The slab is the backbone of a tilting cradle: it carries a turntable's spindle between two trunnions. Origin where tilt axis (y) and spindle axis (z) cross; x points to the robot.

- Spindle housing: spigot 119.88 mm, 50 mm long, its flange seated at z = 25; six M10 screws on a 152 mm circle, reaching 20 mm in.
- End plates are welded on at y = ±400. Inside a 43 mm hole in each, a trunnion seats on the slab's edge over a shim; its M16 screw, along the tilt axis, enters 29 mm.
- Two 12 mm lever plates are welded underneath at z = −25, y = −343 and −389, from x = −20 to 149.
- M6 cable clips underneath at (−110, 105) and (−60, 230).
- Clear of a motor hood from x = −329 and of fixed cheeks at y = ±430.
- Load: 5 kN at the centre; lever torque 1750 N m with the plate level, rising to 3450 N m at the full tilt of 52°.
- Dust. 20 a year.

One thick plate replaces a welded box here, because almost every neighbour needs depth in the same place. At 50 mm the spindle housing's spigot is held over its full length, and an M16 thread fits into the edge with 17 mm of steel on either side.

Strength follows easily. At the bore about 298 mm of width remains. With 5 kN in the middle of a 900 mm span that gives 1.1 kN m and 9 MPa. The levers' 3450 N m twists the slab hardest beside them, where it is only 220 mm wide: the shear stress there is about 21 MPa, still little for S235.

The outline reaches x = 150 so that the levers are backed along their whole weld. It ends at x = −268, 61 mm short of the hood. Behind x = −70 it narrows from 800 to 660 mm.

S235 plate is flame-cut to outline at this thickness and number. The 120 mm bore is then milled, as it locates the spindle. The edges at y = ±400 are cut 3 mm proud and milled before the end plates go on, as the trunnions seat on them and a flame-cut edge is too rough and out of square for that. The M10 threads are 23 mm deep and the M16 threads 33 mm.

CAD program (CadQuery, mm):

```python
"""Cradle slab."""

import math
import cadquery as cq

SIDES = (-1, 1)


def polar(radius, angle):
    return radius * math.cos(math.radians(angle)), radius * math.sin(math.radians(angle))


def circle_of(diameter, count, start=0):
    return [polar(diameter / 2, start + 360 * k / count) for k in range(count)]


PITCH = {3: 0.5, 4: 0.7, 5: 0.8, 6: 1, 8: 1.25, 10: 1.5, 12: 1.75, 16: 2}
LEAD_IN = 0.5  # chamfer of seats and shaft ends
CRADLE_THICKNESS = 50
CRADLE_HALF = 400
CRADLE_TOP = CRADLE_THICKNESS / 2
HOUSING_SPIGOT = 120
HOUSING_BOLTS = circle_of(152, 6, 30)
CRADLE_CLIPS = [(-110, 105), (-60, 230)]


def drill(body, plane, points, diameter, depth):
    return body.copyWorkplane(cq.Workplane(plane)).pushPoints(points).hole(diameter, depth)


def tap(body, plane, points, size, depth, drilled=None):
    """Metric threads, drilled three pitches deeper unless another depth is given."""
    body = drill(body, plane, points, size - PITCH[size], drilled or depth + 3 * PITCH[size])
    return drill(body, plane, points, size, depth)


def cradle_blank():
    half = [(150, CRADLE_HALF), (-70, CRADLE_HALF), (-70, 330), (-268, 330)]
    inner_corners = cq.selectors.BoxSelector((-71, -331, -1), (-69, 331, 1))
    return (
        cq.Workplane("XY")
        .polyline(half + [(x, -y) for x, y in half[::-1]])
        .close()
        .extrude(CRADLE_TOP, both=True)
        .edges("|Z")
        .edges(inner_corners)
        .fillet(25)
        .edges("|Z and <X")
        .fillet(12)
        .edges("|Z and (>Y or <Y)")
        .fillet(5)
    )


def make_cradle_slab():
    top = cq.Plane(origin=(0, 0, CRADLE_TOP))
    bottom = cq.Plane(origin=(0, 0, -CRADLE_TOP), xDir=(1, 0, 0), normal=(0, 0, -1))

    # A bored seat with its lead-in.
    slab = drill(cradle_blank(), top, [(0, 0)], HOUSING_SPIGOT, CRADLE_THICKNESS)
    slab = slab.faces(">Z").edges(cq.selectors.RadiusNthSelector(-1)).chamfer(LEAD_IN)

    slab = tap(slab, top, HOUSING_BOLTS, 10, 23)
    for s in SIDES:
        side = cq.Plane(origin=(0, s * CRADLE_HALF, 0), xDir=(1, 0, 0), normal=(0, s, 0))
        slab = tap(slab, side, [(0, 0)], 16, 33)

    # y is reversed when looking at the underside
    clips = [(x, -y) for x, y in CRADLE_CLIPS]
    return tap(slab, bottom, clips, 6, 11, drilled=CRADLE_THICKNESS)


result = make_cradle_slab()
```
